Four equal boards, edge to edge, fill the frame of a cupboard door. Design one of them; we need 480 a year.

Measured inside the frame, the visible opening is 480 wide and 840 high. All round it runs a groove 8.2 wide and 12 deep, so the groove's floors are 504 apart across and 864 apart in height. The filling stands on the lower floor. Foam pads 25 long and 6 thick, squeezed to 4, are stuck to the other floors, two in each side groove and two in the top one, and keep it centred. It carries no load but its own weight. The kitchen is damp and cold for weeks, then heated hard, and the filling must neither split, force the frame apart nor drop out of the groove. Both faces are seen, the front painted and the back bare, and the wood has to be solid. Solid pine moves about 1.1% across its grain in a year.

Movement sets the width. Four pine boards of 124 make 496, which leaves 4 mm to each groove floor at the sides. Over a year 496 mm moves 5.5 mm, less than the 8 mm of room. The foam pads keep the filling centred, so it starts 8 mm deep in each side groove and still has about 5 mm in each when it has shrunk. Without the pads it could slide to one side and come out of the groove at the other.

The grain runs upright, so the height hardly changes. At 860 long, the board stands on the lower groove's floor and has 4 mm free at the top.

It is 7.7 thick, 0.5 less than the groove, and slides without glue in the frame. The full thickness runs out to the edges, so no bevel or tongue has to be cut.

Each piece is simply sawn from planed board. The four are glued to one another along their edges, which is safe because their grain runs the same way.

CAD program (CadQuery, mm):

```python
"""Upper panel board, laid flat: its height runs along x from the foot, its width along y, its thickness along z."""

import cadquery as cq

HEIGHT, WIDTH = 1990, 875
DIVIDER_Z = 845
FIT, SLIP = 0.2, 0.5  # play in a glued joint, and where wood slides or spans other joints
STILE = 115
TOP_RAIL = 140
TENON = 8
GAP = 2.5
DOOR_STILE = 80
DOOR_RAIL = 80
GROOVE, PANEL_ROOM, PANEL_BOARDS = 12, 4, 4  # depth of the panel groove and room in it
OPENING = WIDTH - 2 * STILE
SLOT = TENON + FIT
DOOR_W = OPENING - 2 * GAP
DOOR_RAIL_L = DOOR_W - 2 * DOOR_STILE
PANEL, PANEL_IN = SLOT - SLIP, GROOVE - PANEL_ROOM
PANEL_BOARD = (DOOR_RAIL_L + 2 * PANEL_IN) / PANEL_BOARDS
UPPER = {"height": HEIGHT - TOP_RAIL - DIVIDER_Z - 2 * GAP, "rail": DOOR_RAIL}


def panel_length(door):
    """A panel stands on the floor of the bottom rail's groove."""
    return door["height"] - door["rail"] - DOOR_RAIL + GROOVE + PANEL_IN


board = cq.Workplane("XY").box(panel_length(UPPER), PANEL_BOARD, PANEL, centered=False)

result = board
```
